This housing joins a robot's lower arm to its forearm; 1,000 a year. In mm, x runs forward on the forearm's axis and z up; the elbow axis lies along y at x 0, z -210.

- Face x 240: forearm reducer, spigot 150, 12 M8 on 168.
- Face y -85: elbow reducer, spigot 200, 16 M10 on 222, 36 deep.
- Face y -30, behind it: motor adapter, pilot 80, flange 164, four M8 and two M6 on 145.
- Face x 84: motor plate, 301 x 269, 16 M6; 6 mm dowels at y, z -158, 0 and 126, 30.
- Ahead of the plate, in grease: wheels up to 114 on the axis; three pinions up to 75, 84 away at 180° and ±52.5°, counted from +y toward z.
- Cable brackets: M8 on face y -166, M6 on y -154, M6 and M5 on top at z 135.
- Peak load at the wrist, x 1,025: 2.7 kN vertical with 2.4 kN sideways.
- Crash into the elbow's stop, which is fixed to the elbow reducer's case: up to 75 kN at radius 111 round the elbow axis.

Gearbox, elbow drum and the neck between them have to hold four machined faces true to each other while the wrist load bends the neck both ways: about 2.8 kN m in the arm's plane and 2.4 x 1.025 = 2.5 kN m across it. One ductile iron sand casting does this without joints, and stands shock better than grey iron.

It parts in the plane of the forearm's axis, square to the elbow's. Cores form the gear room and the reducer rooms. The gearbox's side walls are 17 to 18 mm.

The elbow reducer sits off to one side, so the neck is the weak place. It gets a haunch that runs from the forearm's nose down to the drum, blends at both faces and a 20 mm rib behind. A pocket cored behind the drum's ear takes some weight back. A crash into the elbow's stop is the worst load in the arm's plane: 75 x 0.111 = 8.3 kN m. Even if only 80 x 57 mm of the neck is counted, that bends it at 8.3 million / (57 x 80² / 6) = 137 MPa, and ductile iron of the common 400 MPa grade yields at about 250.

The seats for the reducers' spigots are only 16 and 18 mm deep, with tapered mouths for their O-rings.

The part in FreeCAD (millimetres):

```python
"""Elbow casing."""

import math
import FreeCAD as App
import Part
from FreeCAD import Vector

ELBOW_RISE = 210  # elbow axis to the forearm's centre line
ELBOW = (0, -ELBOW_RISE)  # x, z on the casing
DRAFT, BLEND = 1.5, 4
LEAD_IN = 0.5
RAMP_L, RAMP_RISE = 3, 1.1  # 20 degree lead-in of a bore that an O-ring enters, ISO 3601-2
DRILL_POINT = 0.18  # of the diameter: a carbide drill of 140 degrees
ZERO_PIN, WRIST_ZERO_PIN = 8, 6  # setting pins that find each axis's zero again
DOWEL_GRIP, DOWEL_PLAY = 0.03, 0.02  # reamed under where a pin stays, over where it slides in
PITCH = {5: 0.8, 6: 1, 8: 1.25, 10: 1.5, 12: 1.75}
SIDES = {"+X": Vector(1, 0, 0), "-X": Vector(-1, 0, 0), "+Y": Vector(0, 1, 0), "-Y": Vector(0, -1, 0), "+Z": Vector(0, 0, 1), "-Z": Vector(0, 0, -1)}


def polar(r, angle, centre=(0, 0)):
    return centre[0] + r * math.cos(math.radians(angle)), centre[1] + r * math.sin(math.radians(angle))


def ring(pcd, count, first=0, centre=(0, 0)):
    return [polar(pcd / 2, first + 360 * k / count, centre) for k in range(count)]


def grid(us, vs):
    return [(u, v) for u in us for v in vs]


def oblong(u0, u1, v0, v1, r=0):
    return [(u0, v0, r), (u1, v0, r), (u1, v1, r), (u0, v1, r)]


def point(side, level, spot=(0, 0)):
    """A spot on a face: (y, z) on an X face, (x, z) on a Y face, (x, y) on a Z face."""
    u, v = spot[:2]
    return Vector(*{"X": (level, u, v), "Y": (u, level, v), "Z": (u, v, level)}[side[1]])


def drilled(side, level, spots, d, depth, thread=0, thread_depth=0):
    mouth = [(d / 2, -thread_depth), (thread / 2, -thread_depth), (thread / 2, 6)] if thread else [(d / 2, 6)]
    hole = [(0, -depth - DRILL_POINT * d), (d / 2, -depth), *mouth, (0, 6)]
    return [spun(hole, side, level, spot) for spot in spots]


def zero_hole(side, level, spot, depth, pin=ZERO_PIN):
    return drilled(side, level, [spot], pin + DOWEL_PLAY, depth)


def tapped(side, level, spots, thread, depth, pitch=None, drill_depth=None):
    pitch = pitch or PITCH[thread]
    return drilled(side, level, spots, round(thread - pitch + 0.01, 1), drill_depth or depth + 3 * pitch, thread, depth)


def shallow(side, level, spots, thread, depth):
    """Tapped holes in the wall of a grease room: drilled no deeper than the tap needs, so that they stay blind."""
    return tapped(side, level, spots, thread, depth, drill_depth=round(depth + 1.6 * PITCH[thread], 1))


def grease_port(side, level, spots, depth):
    """For a DIN 906 M10 x 1 plug."""
    return tapped(side, level, spots, 10, 11, 1, depth)


def seat(side, mouth, floor, d, centre=(0, 0), length=LEAD_IN, rise=LEAD_IN):
    """A bore that fits, with a lead-in."""
    r, depth = d / 2, abs(mouth - floor)
    return spun([(0, 0), (r, 0), (r, depth - length), (r + rise, depth), (0, depth)], side, floor, centre)


def sealed(side, mouth, floor, d, centre=(0, 0)):
    """A seat that an O-ring enters."""
    return seat(side, mouth, floor, d, centre, RAMP_L, RAMP_RISE)


def recess(side, mouth, floor, d, centre=(0, 0)):
    r, depth = d / 2, abs(mouth - floor)
    return spun([(0, 0), (r, 0), (r, depth), (0, depth)], side, floor, centre)


MOTOR_PCD, MOTOR_SCREW = 145, 8
ADAPTER_D, ADAPTER_PILOT = 164, 80
ELBOW_FACE = -85
ELBOW_BACK = -30
ELBOW_SPIGOT = 200
ELBOW_PCD = 222
ELBOW_ZERO_R, ELBOW_ZERO_ANGLE = 160, 20  # at this elbow angle a pin goes through the casing's lug into the arm
PLATE_FACE = 84
GEARBOX_FRONT = 178
ROLL_FACE = 240
CASING_SIDE, CASING_TOP, DRUM_R, NOSE_R = -166, 135, 130, 95
GEARBOX_PLAN = [(-170, -65, 6), (-12, -70), (-12, -135), (0, -136), (135, -132, 14), (135, 137.5, 8), (0, 140.5), (-18, 140, 8), (-170, 66, 6)]
GEARBOX_ROOM = [(-148, -46, 20), (-48, -46, 20), (-20, -61, 20), (8, -61, 8), (8, -113, 15), (117, -113, 20), (117, 115, 20), (-12, 115, 20), (-148, 52, 20)]
NECK_BACK = PLATE_FACE + 4
HAUNCH = [(NECK_BACK, -30), (228, -30), (206, -108, 45), (152, -132, 40), (116, -212), (NECK_BACK, -212)]  # x, z
HAUNCH_SECTION = [(0, -20), (0, -135), (ELBOW_BACK + 3, -135, 26), (ELBOW_BACK + 3, -270), (-90, -270), (-90, -20)]  # y, z
DRUM_EAR = [(-128, -200), (-130, -100, 10), (-114, -86, 10), (NECK_BACK, -86, 14), (NECK_BACK, -60), (110, -60), (110, -200)]  # x, z
EAR_POCKET = [(-119, -96, 6), (-119, -156, 6), (-59, -96, 6)]  # x, z: cored out from behind
NECK_BLEND = [(-70, -60), (-110, -60), (-110, -66), (ELBOW_FACE + 1.5, -67, 16), (ELBOW_FACE + 1.5, -85), (-70, -85)]  # y, z
NECK_RIB_X, NECK_RIB = (96, 116), [(-34, -125), (-34, -240), (56, -154, 80), (122, -127)]  # y, z
NECK_RIB_FOOT = [(-44, -118), (-44, -242), (-27.3, -242), (-27.3, -135.5, 26), (124, -132), (124, -118)]  # y, z: just under the faces that the rib blends into
PLATE_SPOTS = [(-158, -40), (-158, 40), (-85, 92), (-26, 120), (20, 125), (82, 125), *grid([126], (118, 60, 0, -60, -118)),
               (82, -124), (20, -125), (-3, -100), (-52, -58), (-116, -57)]  # all round the joint, some of them under the motors' flanges
PLATE_DOWELS = [(-158, 0), (126, 30)]
ROLL_SPIGOT = 150
ROLL_PCD = 168
OUTRIGGER_SPOTS = grid((112, 150), (-40, 44))
RAIL_Y = 30
RAIL_SPOTS = [(135, RAIL_Y), (160, RAIL_Y)]
SERVICE_AT, SERVICE_SPOTS = (130, 104), [(-22, 3), (22, 3)]  # user outlet
EAR_BOSS = (152, -98)
ZERO_LUG_AT, ZERO_LUG_Y = polar(ELBOW_ZERO_R, -90 - ELBOW_ZERO_ANGLE, ELBOW), (-68, ELBOW_FACE + 1)
ZERO_LUG = [(-78, -300), (-72, -376, 8), (-40, -376, 8), (-26, -324)]  # x, z
TOP_GUARD_Y, TOP_GUARD_SPOTS = -154, grid((115, 140), [79])


def outline(corners, origin, u, v):
    """A closed wire from corners (u, v) or (u, v, radius)."""
    tips = [origin + u * c[0] + v * c[1] for c in corners]
    turns, edges = [], []  # where each corner's radius begins, its middle and its end
    for k, (corner, tip) in enumerate(zip(corners, tips)):
        r = corner[2] if len(corner) > 2 else 0
        if not r:
            turns.append((tip, None, tip))
            continue
        back = (tips[k - 1] - tip).normalize()
        on = (tips[(k + 1) % len(tips)] - tip).normalize()
        half = back.getAngle(on) / 2
        middle = tip + (back + on).normalize() * (r * (1 / math.sin(half) - 1))
        turns.append((tip + back * (r / math.tan(half)), middle, tip + on * (r / math.tan(half))))
    for (start, middle, end), (following, _, _) in zip(turns, turns[1:] + turns[:1]):
        if middle is not None:
            edges.append(Part.Arc(start, middle, end).toShape())
        if (following - end).Length > 1e-5:
            edges.append(Part.LineSegment(end, following).toShape())
    return Part.Wire(edges)


def plan(side, level, corners):
    """An outline laid on a face."""
    return outline(corners, point(side, level), point(side, 0, (1, 0)), point(side, 0, (0, 1)))


def prism(side, start, end, corners):
    return Part.Face(plan(side, start, corners)).extrude(point(side, end - start))


def spun(corners, side, level=0, spot=(0, 0)):
    """A solid of revolution from corners (r, z), whose z points to that side."""
    base, axis = point(side, level, spot), SIDES[side]
    return Part.Face(outline(corners, base, point(side, 0, (1, 0)), axis)).revolve(base, axis, 360)


def boss(side, start, end, spot, r, edge=3, draft=2):
    """A round cast boss that is drawn toward its end, where it has the radius r."""
    length = abs(end - start)
    return spun([(0, 0), (r + length * math.tan(math.radians(draft)), 0), (r, length, edge), (0, length)], side, start, spot)


def inset(corners, by):
    """The same outline, smaller all round."""
    area = sum(a[0] * b[1] - b[0] * a[1] for a, b in zip(corners, [*corners[1:], corners[0]]))
    moved = []
    for before, corner, after in zip([corners[-1], *corners], corners, [*corners[1:], corners[0]]):
        a, b = (Vector(p[1] - q[1], q[0] - p[0], 0).normalize() for p, q in ((before, corner), (corner, after)))
        shift = (a + b) * (math.copysign(1, area) * by / (1 + a.dot(b)))
        moved.append((corner[0] + shift.x, corner[1] + shift.y, *corner[2:]))
    return moved


def drawn(side, start, end, corners, draft=DRAFT):
    """A prism with draft: it has the outline at start and narrows toward end."""
    small = inset(corners, abs(end - start) * math.tan(math.radians(draft)))
    return Part.makeLoft([plan(side, start, corners), plan(side, end, small)], True, True)


def between(low, high, draft=DRAFT):
    """All that lies between two cast faces across x, which lean together on both sides of the parting."""
    reach = min(400, 0.45 * (high - low) / math.tan(math.radians(draft)))
    lean = reach * math.tan(math.radians(draft))
    rim = [Vector(x, y, -1200) for x, y in ((low, 0), (low + lean, -reach), (high - lean, -reach), (high, 0), (high - lean, reach), (low + lean, reach))]
    return Part.Face(Part.makePolygon(rim + rim[:1])).extrude(Vector(0, 0, 2400))


def blended(body, piece, radius):
    """The body and a piece in one, with a fillet where they meet."""
    joined = body.fuse(piece).removeSplitter()
    old = Part.makeCompound(body.Edges + piece.Edges)
    seam = []
    for edge in joined.Edges:
        middle = edge.valueAt((edge.FirstParameter + edge.LastParameter) / 2)
        if Part.Vertex(middle).distToShape(old)[0] > 1e-3:
            seam.append(edge)
    return joined.makeFillet(radius, seam)


# Parted through the forearm's axis, square to the elbow's
rib = blended(prism("+X", NECK_RIB_X[0] - 7, NECK_RIB_X[1] + 7, NECK_RIB_FOOT),
              prism("+X", *NECK_RIB_X, NECK_RIB).common(between(*NECK_RIB_X)), 1.5 * BLEND)

casing = prism("+X", PLATE_FACE - 10, PLATE_FACE + 110, GEARBOX_PLAN).common(between(PLATE_FACE - 7, GEARBOX_FRONT + 3))
haunch = drawn("-Y", 0, ELBOW_FACE + 1, HAUNCH).common(prism("+X", 0, ROLL_FACE, HAUNCH_SECTION))
casing = casing.fuse(haunch).removeSplitter()
nose = spun([(0, 150), (64, 150), (NOSE_R, 170), (NOSE_R, 250), (0, 250)], "+X").common(between(100, ROLL_FACE + 5))
casing = blended(casing, nose, 2 * BLEND)
casing = blended(casing, boss("-Y", -40, ELBOW_FACE - 10, EAR_BOSS, 16), BLEND)
for piece in [
        boss("-Y", ELBOW_BACK + 3, ELBOW_FACE - 3, ELBOW, DRUM_R - 4, 3, DRAFT),
        drawn("-Y", ELBOW_BACK + 3, ELBOW_FACE + 1, DRUM_EAR),
        rib,
        prism("+X", NECK_BACK, GEARBOX_FRONT, NECK_BLEND).common(between(NECK_BACK, GEARBOX_FRONT)),
        drawn("-Y", *ZERO_LUG_Y, ZERO_LUG),
        drawn("-Y", -60, TOP_GUARD_Y - 3, oblong(101, 155, 62, 112, 6))]:
    casing = casing.fuse(piece).removeSplitter()

# Cast room
pocket = drawn("-Y", ELBOW_BACK + 8, ELBOW_FACE + 10, EAR_POCKET)
pocket = pocket.makeFillet(4, [e for e in pocket.Edges if e.CenterOfMass.y < ELBOW_FACE + 10.01])
CASING_ROOM = [
    drawn("+X", 40, GEARBOX_FRONT - 16, inset(GEARBOX_ROOM, -1), 0.5),
    spun([(0, 140), (56, 140), (67, 176), (67, 280), (0, 280)], "+X"),
    spun([(0, 10), (33, 10), (33, 46.5), (90, 47, 5), (92, 120), (0, 120)], "-Y", 0, ELBOW),
    pocket]

# Machined faces, seats and holes
CASING_CUTS = [
    # motor plate face, screws and dowels
    prism("-X", PLATE_FACE - 9, PLATE_FACE, [(-182, -71.5, 11), (-14, -71.5), (-14, -148, 11), (147, -148, 11), (147, 154, 11), (-24, 154, 11), (-182, 76, 11)]),
    tapped("-X", PLATE_FACE, PLATE_SPOTS, 6, 16),
    drilled("-X", PLATE_FACE, PLATE_DOWELS, 6 - DOWEL_GRIP, 12),
    # roll face, room round the reducer, reducer seat and screws
    recess("+X", ROLL_FACE + 7, ROLL_FACE, 204),
    recess("+X", ROLL_FACE, 182, ROLL_SPIGOT - 2),
    sealed("+X", ROLL_FACE, ROLL_FACE - 16, ROLL_SPIGOT),
    tapped("+X", ROLL_FACE, ring(ROLL_PCD, 12, 15), 8, 20),
    # elbow face, room round the reducer, reducer seat and screws
    recess("-Y", ELBOW_FACE - 4, ELBOW_FACE, 252, ELBOW),
    recess("-Y", ELBOW_FACE, -47.5, ELBOW_SPIGOT - 2, ELBOW),
    sealed("-Y", ELBOW_FACE, ELBOW_FACE + 18, ELBOW_SPIGOT, ELBOW),
    tapped("-Y", ELBOW_FACE, ring(ELBOW_PCD, 16, 11.25, ELBOW), 10, 24),
    # adapter face, adapter seat, adapter screws and motor screws
    recess("+Y", ELBOW_BACK + 5, ELBOW_BACK, ADAPTER_D + 6, ELBOW),
    seat("+Y", ELBOW_BACK, ELBOW_BACK - 18, ADAPTER_PILOT, ELBOW),
    shallow("+Y", ELBOW_BACK, ring(MOTOR_PCD, 2, 0, ELBOW), 6, 11),
    shallow("+Y", ELBOW_BACK, ring(MOTOR_PCD, 4, 45, ELBOW), MOTOR_SCREW, 11),
    # outrigger face and screws
    prism("-Y", CASING_SIDE - 5, CASING_SIDE, oblong(66, 192, -78, 82, 11)),
    shallow("-Y", CASING_SIDE, OUTRIGGER_SPOTS, 8, 11),
    # guard face and screws
    prism("-Y", CASING_SIDE, TOP_GUARD_Y, oblong(94, 166, 66, 126, 6.5)),
    tapped("-Y", TOP_GUARD_Y, TOP_GUARD_SPOTS, 6, 12),
    # top face, rail screws and outlet screws
    prism("+Z", CASING_TOP + 8, CASING_TOP, oblong(66, 192, -46, 148, 11)),
    shallow("+Z", CASING_TOP, RAIL_SPOTS, 6, 10),
    shallow("+Z", CASING_TOP, [(SERVICE_AT[0] + x, SERVICE_AT[1] + y) for x, y in SERVICE_SPOTS], 5, 10),
    # lifting hole
    tapped("-Y", ELBOW_FACE - 10, [EAR_BOSS], 12, 20),
    # grease ports
    grease_port("+Y", 135, [(130, 60), (130, -90)], 22),
    grease_port("-Z", -66, [(112, -135)], 24),
    grease_port("+Y", ELBOW_BACK + 3, [polar(93, -90, ELBOW)], 22),  # on the motor's side of the reducer, so that fresh grease passes through it
    # zero holes
    zero_hole("-Y", ZERO_LUG_Y[1], ZERO_LUG_AT, 18),
    zero_hole("+Y", NOSE_R, (ROLL_FACE - 12, 0), 10, WRIST_ZERO_PIN)]

for cut in CASING_ROOM + CASING_CUTS:
    casing = casing.cut(cut)

result = casing.removeSplitter()
Part.show(result)
```
